A machined plate carrying two vertical guide rails has to stand on a welded tower that is not flat and won't be machined. I want it to touch the tower in two places only, 425 mm apart in height, where fitters can add shims to set it plumb. Please design the piece that goes in each place.

Datum is the plate's vertical centre line. The plate is 144 mm wide and 20 thick, and its rails run at 42 mm to each side. Two M10 screws pass from the tower's 8 mm wall into the plate at each place, 20 mm to each side of the line. The nominal gap between wall and plate is 6 mm before shimming.

The lift's overhang of 1,000 N m acts in the plane of the plate, so each place passes on about 2.4 kN sideways. Quantity: 200 a year, used indoors.

Both screws go through one strip, so that a fitter handles one piece and one set of shims at each height. Loose washers would touch only near the screws, 20 mm from the centre line, while the rails run at 42. I make the strip 144 mm long, the plate's full width, so it backs up both rails.

It is 24 mm high. That leaves 6.5 mm of steel above and below each 11 mm clearance hole, and still keeps the contact short, so bumps in the wall between the two places don't reach the plate. The sideways 2.4 kN passes by friction under two M10 screws, and the strip itself is only squeezed.

The gap sets 6 mm, a stock plate thickness. S235, laser-cut with its holes and 2 mm corners and then plated, needs no other work, since the shims take up the errors.

The model, in build123d:

```python
"""Rail pad, drawn lying flat: x runs along the strip from the plate's centre line, y is up from its mid-height, and z runs from the tower's wall toward the plate."""

import math
from typing import NamedTuple
from build123d import *

COLUMN_X = 15  # the plate's centre line, in the machine's x
PLATE_T = 8
DECK_Z = 696
TOWER_HALF = 135
RAIL_PAD = (24, 6)
RAIL_PLATE = (144, 20)
RAIL_PLATE_Z = 128
UP = (0, 0, 1)
FORE = (-1, 0, 0)
FAR = (0, 1, 0)
SIDES = (-1, 1)
HERE = Location()


def tan(degrees):
    return math.tan(math.radians(degrees))


def aimed(point, way, x_dir=None):
    """Places a piece's origin at point with its z axis along way."""
    return Plane(point, x_dir=x_dir, z_dir=way).location


def spot(place, x=0, y=0, z=0):
    return (place * Pos(x, y, z)).position


def heading(place, way=UP):
    return spot(place, *way) - place.position


def outline(*corners):
    """A face through corners (x, y) or (x, y, radius)."""
    area = sum(a[0] * b[1] - a[1] * b[0] for a, b in zip(corners, corners[1:] + corners[:1]))
    face = Face(Wire.make_polygon([(c[0], c[1], 0) for c in (corners if area > 0 else corners[::-1])]))
    for x, y, *radius in corners:
        if radius:
            face = face.fillet_2d(radius[0], [face.vertices().sort_by_distance((x, y, 0))[0]])
    return face


def window(x0, x1, y0, y1, r):
    return outline(*[(x, y, r)[: 2 + bool(r)] for x, y in ((x0, y0), (x1, y0), (x1, y1), (x0, y1))])


class Bore(NamedTuple):
    """A drilled hole: depth at full diameter; tap: length of thread; sink: countersink diameter."""

    at: tuple
    along: tuple
    d: float
    depth: float
    tap: float = 0
    pitch: float = 0
    sink: float = 0
    kind: str = "through"  # or "blind", "flat" (counterbore), "reamed", "reamed blind"


PITCH = {3: 0.5, 4: 0.7, 5: 0.8, 6: 1, 8: 1.25, 10: 1.5, 12: 1.75, 16: 2}
CLEARANCE = {3: 3.4, 4: 4.5, 5: 5.5, 6: 6.6, 8: 9, 10: 11}
CAP_HEAD = {3: 5.5, 4: 7, 5: 8.5, 6: 10, 8: 13, 10: 16, 12: 18}


def thread(at, along, d, depth, pitch=0, blind=False):
    pitch = pitch or PITCH[d]
    return Bore(at, along, d, depth + 3 * pitch * blind, depth, pitch, kind="blind" if blind else "through")


def pin_hole(at, along, d, depth, blind=False):
    """Reamed under size, for a pressed m6 dowel."""
    return Bore(at, along, d - 0.02, depth, kind="reamed blind" if blind else "reamed")


def drill(holes):
    """Takes holes out of the part being built."""
    tools = []
    for h in holes:
        r, core, over = h.d / 2, (h.d - h.pitch) / 2, 0.6
        mouth = [(h.sink / 2, -over), (h.sink / 2, 0), (r, h.sink / 2 - r)] if h.sink else [(r, -over)]
        if "blind" not in h.kind:
            floor = [(r, h.depth + over * (h.kind != "flat")), (0, h.depth + over * (h.kind != "flat"))]
        else:
            floor = ([(r, h.tap), (core, h.tap)] if h.tap else []) + [(core, h.depth), (0, h.depth + core * tan(31))]
        tools.append(aimed(h.at, h.along) * Solid.revolve(Plane.XZ * outline((0, -over), *mouth, *floor), 360, Axis.Z))
    for k in (0, 1):
        if some := [t for t, h in zip(tools, holes) if (h.kind == "flat") == k]:
            add(some, mode=Mode.SUBTRACT)


class Screws(NamedTuple):
    """A set of like screws: where their heads bear, the way they go in, and the grip before their thread.
    A set of dowels: where they cross the joint, the way they are pressed in, and how far."""

    standard: str
    d: int
    length: int
    grip: float
    seats: list  # (point, way)

    def only(self, *numbers):
        return self._replace(seats=[self.seats[k] for k in numbers])

    def near(self):
        return self._replace(seats=[(point, way) for point, way in self.seats if Vector(point).Y < 0])

    def on(self, *places):
        """The same screws on pieces that stand at places."""
        return self._replace(seats=[(spot(place, *point), heading(place, way)) for place in places for point, way in self.seats])

    def starts(self, place, depth):
        back = place.inverse()
        return [(spot(back, *(Vector(point) + Vector(way) * depth)), heading(back, way)) for point, way in self.seats]

    def clear(self, place=HERE, start=0, depth=0, sunk=0):
        """Clearance holes in the piece at place, with countersinks, or counterbores sunk deep."""
        sink = 2.24 * self.d + 0.2 if self.standard == FLAT and not start else 0
        holes = [Bore(at, way, CLEARANCE[self.d], sunk + (depth or self.grip - start), sink=sink) for at, way in self.starts(place, start - sunk)]
        return holes + [h._replace(d=CAP_HEAD[self.d] + 1, depth=sunk, kind="flat") for h in holes if sunk]

    def tapped(self, place=HERE, wall=0):
        """Their threads in the piece at place: blind, or through a wall."""
        return [thread(at, way, self.d, wall or self.length - self.grip + 2 * PITCH[self.d], blind=not wall) for at, way in self.starts(place, self.grip)]

    def pressed(self, place=HERE):
        """The dowels' tight holes in the piece at place."""
        return [pin_hole(at, way, self.d, self.grip + 1, blind=True) for at, way in self.starts(place, 0)]

    def located(self, place=HERE, wall=0):
        """Their H7 holes in the other piece: blind, or through a wall."""
        return [Bore(at, -way, self.d, wall or self.length - self.grip + 1, kind="reamed" if wall else "reamed blind") for at, way in self.starts(place, 0)]


CAP = "ISO4762"
FLAT = "ISO10642"


def screws(standard, d, length, grip, way, points):
    return Screws(standard, d, length, grip, [(point, way) for point in points])


RAIL_PAD_Z = (140, 565)  # the rail plate touches the welded tower only here; shims under the pads set it plumb
RAIL_PLATE_SCREWS = screws(CAP, 10, 30, PLATE_T + RAIL_PAD[1], FAR, [(COLUMN_X + s * 20, -TOWER_HALF - PLATE_T, z) for z in RAIL_PAD_Z for s in SIDES])
RAIL_PLATE_Y = -TOWER_HALF + RAIL_PAD[1] + RAIL_PLATE[1]  # its face that carries the rails
LIFT_RAIL_L = DECK_Z - RAIL_PLATE_Z
RAIL_PLATE_AT, RAIL_PAD_AT = (aimed((COLUMN_X, y, z), FAR, FORE) for y, z in ((RAIL_PLATE_Y, RAIL_PLATE_Z + LIFT_RAIL_L / 2), (-TOWER_HALF, 0)))
RAIL_PAD_HOLES = RAIL_PLATE_SCREWS.only(0, 1).clear(RAIL_PAD_AT * Pos(0, RAIL_PAD_Z[0]), start=PLATE_T)


def rail_pad_blank():
    return window(-RAIL_PLATE[0] / 2, RAIL_PLATE[0] / 2, -RAIL_PAD[0] / 2, RAIL_PAD[0] / 2, 2)


blank = rail_pad_blank()
t = RAIL_PAD[1]
holes = RAIL_PAD_HOLES

with BuildPart() as cut:
    extrude(blank, t)
    drill(holes)

result = cut.part
```
